- Job: quiet the knock when a robot's turning striker picks up a loose stop block inside the base, at up to 0.5 m/s.
- It sits on the block's flat steel end face, 56 mm wide and 80 mm high. Heights are from the bottom of that face.
- A notch 26.7 mm wide, centred, is cut into the face from 0 to 9 mm. It straddles a fixed rail whose top is at 8 mm; the pad must not rub on the rail.
- Up to 5 mm of thickness is free in front of the face.
- The striker bears on the middle 32 mm of the width, from 34 mm upwards. The pad at the block's other end then meets a cast abutment, which bears on the whole face except the middle 40 mm above a height of 30 mm. If the motor leans on the end stop, it pushes with up to 39 kN. In a runaway, about 85 kN passes through once, and the whole block is then replaced.
- Surroundings: closed drum, some grease, 5 to 45 °C.
- 2,000 a year, two per robot.

The pad only has to soften a tap. The crash energy is taken elsewhere, so a thin sheet is enough: 4 mm of NBR, which stands grease.

It is a plain rectangle, 54 x 69 mm, with 3 mm corners. That leaves 1 mm of steel showing at the sides and top, so the rubber doesn't overhang and peel. Its lower edge lies 10 mm above the bottom of the face, 2 mm clear of the rail and 1 mm above the notch, so the pad needs no cut-out of its own.

In a runaway, 85 kN over the striker's 32 x 45 mm is 59 MPa. The pad may be spoiled by that, which is accepted because it is replaced with the block. The motor's 39 kN is 27 MPa there, about five times the 5 MPa or so usual for a plain rubber pad, and the block isn't replaced after it. So that push may tear the pad or work it loose too. The stop still holds, metal on metal, but the knock returns: after such a push, both pads must be looked at, and a damaged one replaced. A flat outline without holes is die-cut from sheet and glued on.

CAD program (FreeCAD, mm):

```python
"""Stop pad. y points up; the origin lies on the glued side, midway across the steel face and 51 mm above its bottom."""

import FreeCAD as App
import Part
from FreeCAD import Vector

DOG_RAIL_T = 8
DOG_RISE = 51
NOSE_W = 56
NOSE_H = 80
STOP_PAD_T = 4


def pad(x0, x1, y0, y1, r, t):
    block = Part.makeBox(x1 - x0, y1 - y0, t, Vector(x0, y0, 0))
    corners = [e for e in block.Edges if e.BoundBox.ZLength > t / 2]
    return block.makeFillet(r, corners)


result = pad(1 - NOSE_W / 2, NOSE_W / 2 - 1, DOG_RAIL_T + 2 - DOG_RISE, NOSE_H - DOG_RISE - 1, 3, STOP_PAD_T)
Part.show(result)
```
